- Four uprights carry the front covers of a test station's cabinet: 80 a year for 20 stations.
- Heights are from the floor. Each upright stands on a 40 mm wide steel sill whose top is at 212, and ends under the deck sheet at 1,058.
- Steel rails, 40 mm high, meet its rear face just under the deck.
- Its front face lies 30 mm behind the skin, or 10 mm at the right outer upright.
- Cover tabs, 2 mm thick with 5.5 mm holes for M5 screws, bear on the middle of one face. Left outer upright: rear face, at 300 and 980. Right outer: inward face, at 300 and 830. Inner two: the face away from the hatch between them, at 980.
- A rail between the inner two, centred at 686, takes the hand push of a docking cart. Probing forces do not reach these uprights.
- Indoors, dry.

Square tube of 40 × 40 × 3 mm matches the sill's width and gives each tab a flat face whichever way the post is turned. It is S235, sawn to 1,058 − 212 = 846 mm and welded in.

The tabs need different heights on different posts. I tap M5 at 300, 830 and 980 mm above the floor, all in one face, and turn each post until that face looks at its tabs. One part then fits all four places, at the cost of one or two unused holes in each.

The 3 mm wall holds nearly four turns of an M5 thread (3 / 0.8), enough for cover screws without rivet nuts.

Stiffness is ample for a cart pushed in by hand. With both ends taken as free to turn, 100 N at 686 mm bends the post about 0.06 mm. The frame is powder coated after welding.

The model, in OpenSCAD:

```openscad
// Front post.

$fn = 96;

T = 2;  // thickness of the deck and cover sheet
DECK_Z = 1060;
FRONT_SKIRT_Z = 170;
UNDER_DECK_Z = DECK_Z - T;
TUBE = 40;
TUBE_WALL = 3;
SILL_Z = FRONT_SKIRT_Z + T + TUBE / 2;
CLEAT_Z = [300, 980];
CORNER_CLEAT_Z = [300, 830];
CLEAT_SCREW_D = 5;  // M5 thread

eps = 0.01;

module rounded_square(size, radius) {
    offset(r = radius)
        square(size - 2 * radius, center = true);
}

module tube(length, size = TUBE, wall = TUBE_WALL) {
    linear_extrude(length)
        difference() {
            rounded_square(size, wall + 1);
            rounded_square(size - 2 * wall, 1);
        }
}

// A threaded hole through the back wall of the tube.
module cleat_hole() {
    translate([0, TUBE / 2 - TUBE_WALL - eps, 0])
        rotate([-90, 0, 0])
            cylinder(d = CLEAT_SCREW_D, h = TUBE_WALL + 2 * eps);
}

module front_post() {
    // Heights are the machine's; the post's origin is at SILL_Z.
    translate([0, 0, -SILL_Z])
        difference() {
            translate([0, 0, SILL_Z + TUBE / 2])
                tube(UNDER_DECK_Z - SILL_Z - TUBE / 2);
            // The tabs (cleats) of both outer posts share the lowest hole.
            for (z = [CLEAT_Z[0], CLEAT_Z[1], CORNER_CLEAT_Z[1]])
                translate([0, 0, z])
                    cleat_hole();
        }
}

front_post();
```
